A survey drone carries cameras and other units of up to 50 kg in its belly. This is the floor they are bolted to.

Requirements, with x forward from the payload's centre and y from the centre plane:
- It rests on two longerons, 20 mm wide, centred at y ±85. Each has M4 threads at x -120.5 and 120.5.
- Payload bolts: six M6, at x -100, 0 and 100, y ±115. Their nuts must stay in place when the payload is out. The usual nuts have 5.5 mm barrels.
- A camera at x 108.5, y 0 looks down through a 50 mm port in the hull, about 60 mm lower.
- Room: x from -188 to 163; 320 mm between the hull's sides.
- Load: 50 kg at 3.8 g with a factor of 1.5, or 2.8 kN downward.
- Must be light. Damp air, no standing water. 40 a year.

Wood gives stiffness at low mass and holds pronged tee nuts, so I use 6 mm birch plywood, laser-cut in one pass. Six millimetres also takes the nuts' 5.5 mm barrels without letting them stand proud of the top.

The board is 321 x 280 mm with 20 mm corners, which leaves 25 mm outside each row of payload bolts. As a hard case I spread all 2.8 kN between the longerons, a clear span of 150 mm: 2,800 x 150 / 8 = 52 N m. Across the camera opening 261 mm of board remains, with a modulus of 1,566 mm³, so the stress is 34 MPa. That is acceptable for birch plywood at ultimate load only if the face grain runs across the drone, from longeron to longeron: that way the board bears about 50 MPa, the other way only about 29. The cutting drawing must show the grain's direction.

The camera opening is 60 mm, so the hull's 50 mm port limits the view and not the floor. Four 4.5 mm holes take the M4 screws, and the nut seats are 7.5 mm.

The part in build123d (millimetres):

```python
"""Payload floor. With six M6 tee nuts for the payload, and an opening for its lens. x = 0 lies 86.5 behind the payload's centre, and z = 0 is the underside"""

from build123d import *

SIDES = (1, -1)  # left and right, or upper and lower
CLEAR = {3: 3.4, 4: 4.5, 5: 5.5, 6: 6.6, 8: 9, 12: 12.5}
TEE_HOLE = 7.5
WING_BOLTS = ((-90, -18, 40), (-545, -3.5, 8))
FRAME_T = 2.5
LUG = 24
KEEL_Y = 85
LENS_X = 195
LENS_HOLE = 60
PAYLOAD_GRID = (100, 230)
LEG_X = (290, WING_BOLTS[1][0])
LEG_BOLT_X = 34
LEG_POST_T = 12
FRONT_FRAME_X = WING_BOLTS[0][0] - LUG / 2 - FRAME_T
LEG_POST_X = [x + s * LEG_BOLT_X for x in LEG_X for s in SIDES]  # the landing legs' posts; the floor ends 3 short of the second
FLOOR_SPAN = (FRONT_FRAME_X + FRAME_T + 28, LEG_POST_X[1] - LEG_POST_T / 2 - 3)
FLOOR_SCREWS = [(x, s * KEEL_Y) for x in (FLOOR_SPAN[0] + 40, FLOOR_SPAN[1] - 40) for s in SIDES]
PAYLOAD_NUTS = [(sum(FLOOR_SPAN) / 2 + k * PAYLOAD_GRID[0], s * PAYLOAD_GRID[1] / 2) for k in (-1, 0, 1) for s in SIDES]


def round_holes(d, places):
    with Locations(*places):
        Circle(d / 2, mode=Mode.SUBTRACT)


FLOOR_T = 6

with BuildPart() as part:
    with BuildSketch():
        with Locations((sum(FLOOR_SPAN) / 2, 0)):
            RectangleRounded(FLOOR_SPAN[1] - FLOOR_SPAN[0], 280, 20)
        round_holes(TEE_HOLE, PAYLOAD_NUTS)
        round_holes(LENS_HOLE, [(LENS_X, 0)])
        round_holes(CLEAR[4], FLOOR_SCREWS)
    extrude(amount=FLOOR_T)

result = part.part
```
